- Holds a small motor by friction in the frame of an indoor drone, so that a worn one can be pulled out by hand and a new one pushed in.
- Datum: motor axis, at the underside of the frame plate; z up.
- Motor can: 6.00 mm across, passing right through the plate.
- Plate: 2 mm thick. Beside the can it has a pocket that reaches out to radius 3.8 mm, spans 110° and opens onto the can.
- Below, the rim of a foot closes the pocket's outer part at z = 0, save for a 2.4 mm slot in the middle. Above the plate there is free room.
- The motor lifts with 0.15 N and twists with up to 1.3 mN m when stalled.
- The propeller is pulled off the motor's shaft with about 20 N, and the motor should stay in its seat meanwhile.
- It must be easy to take hold of from above when it is fitted.
- Dry rooms, near a warm motor. Six a year.

The gap between can and pocket is 3.8 - 3.0 = 0.8 mm. Rubber sheet 1 mm thick fills it with a 20 % squeeze. EPDM stands the motor's warmth. The piece is a plain strip cut from sheet and curled into the pocket, where glue on a primed back keeps it in place when the motor comes out.

Curled, it spans 70° of the pocket's 110°. Rubber keeps its volume, so under the squeeze it grows to about 70 / 0.8 = 88° and still has room at both ends.

It is 4 mm wide. Two millimetres lie in the plate and two stand above it as a grip for tweezers.

About 8 mm² presses on the can. With rubber of some 4 MPa stiffness that gives 0.2 × 4 × 8 = 6.4 N, or roughly 3 N of friction. The stalled motor needs 1.3 / 3 = 0.43 N at the can's surface, and its lift is smaller still.

The strip alone does not hold the motor against the 20 N that pull off a propeller: its friction falls some 17 N short. So whoever changes a propeller must hold the can between finger and thumb while pulling. The can stands 9.5 mm above the plate, 7.5 mm of it clear of the strip. With a friction of 0.4 between skin and can, the missing 17 N take a pinch of 17 / (2 × 0.4) = 21 N, which is easy for a hand, and the motor stays in its seat.

The model, in CadQuery:

```python
"""Wedge strip."""

import cadquery as cq

POCKET_DEPTH = 0.8
CAN_D = 6
STRIP_T, STRIP_W, STRIP_WRAP = 1, 4, 70  # stands proud of the plate as a grip; squeezed by 20 %, it fills 80 % of its pocket
STRIP_R = CAN_D / 2 + POCKET_DEPTH - STRIP_T

strip = (
    cq.Workplane("XZ")
    .moveTo(STRIP_R, 0)
    .rect(STRIP_T, STRIP_W, centered=False)
    .revolve(STRIP_WRAP, (0, 0, 0), (0, 1, 0))
)

result = strip
```
